Meltwater from a small dryer, up to 62 ml a week, drips into a drawer that the user empties by hand from the back of the cabinet. The drawer runs in a steel channel 71 mm wide inside. Counting from the outside of the rear wall, the channel reaches 182 mm in, and the drip falls on its centreline 150 mm in, 17 mm above the channel's floor. The opening in the rear wall is 73 mm wide and 15 mm high. Mains parts stand beside the channel, so an overfull drawer must spill outside the cabinet and never within. It should come out without tools and stop at the right depth when pushed home. Make 1,000 a year.

The drawer must be watertight, so it is one moulding, in flame-retardant ABS because of the mains parts nearby. It is 70 mm wide, with 0.5 mm of play at each side, and 14 mm high, 1 mm under the opening's top edge and 3 mm under the drip.

It is 186 mm long. Pushed home it reaches 172 mm in, well past the drip, and stands 14 mm out of the wall.

A notch 20 mm wide and 4 mm deep in the outer end is the lowest point of the rim, so an overfull drawer runs over there, outside the cabinet. Up to the notch it holds 65 × 181 × 8 mm, about 94 ml.

Two ears, 86 mm across their tips, meet the outside of the wall. They set the depth. They lie flat on the wall, so the fingers take the drawer by its sides, on the 12 mm that stands out beyond the ears. The 2 mm walls lean by 2° to leave the mould.

The part in CadQuery (millimetres):

```python
"""Tray.

The origin is at the middle of the drawer's length and width, on its underside.
+Y points out of the cabinet, and the outside of the rear wall is at y = 79.
DEPTH and TRAY_Y count from the cabinet's front.
"""

import cadquery as cq

DEPTH = 300
DRAFT = 0.5
TRAY_W = 70
TRAY_L = 186
TRAY_H = 14
TRAY_WALL = 2
TRAY_OUT = 14
SPILLWAY = (20, 4)
TRAY_Y = DEPTH + TRAY_OUT - TRAY_L / 2


def basin(wall):
    outline = (
        cq.Sketch()
        .rect(TRAY_W - 2 * wall, TRAY_L - 2 * wall)
        .vertices()
        .fillet(8 - wall)
    )
    return (
        cq.Workplane("XY", origin=(0, 0, TRAY_H))
        .placeSketch(outline)
        .extrude(wall - TRAY_H, taper=4 * DRAFT)
        .faces("<Z")
        .edges()
        .fillet(3 - wall)
    )


tray = basin(0).cut(basin(TRAY_WALL))

# ears: stop against the outside of the wall
ears = (
    cq.Workplane("XY", origin=(0, DEPTH - TRAY_Y + TRAY_WALL / 2, TRAY_H))
    .rarray(TRAY_W + 6, 1, 2, 1)
    .rect(10, TRAY_WALL)
    .extrude(4 - TRAY_H, taper=DRAFT)
)

# it overflows outside the base
spillway = (
    cq.Workplane("XY", origin=(0, TRAY_L / 2, TRAY_H))
    .rect(SPILLWAY[0], 4 * TRAY_WALL)
    .extrude(-SPILLWAY[1], taper=10 * DRAFT)
)

result = tray.union(ears).cut(spillway)
```
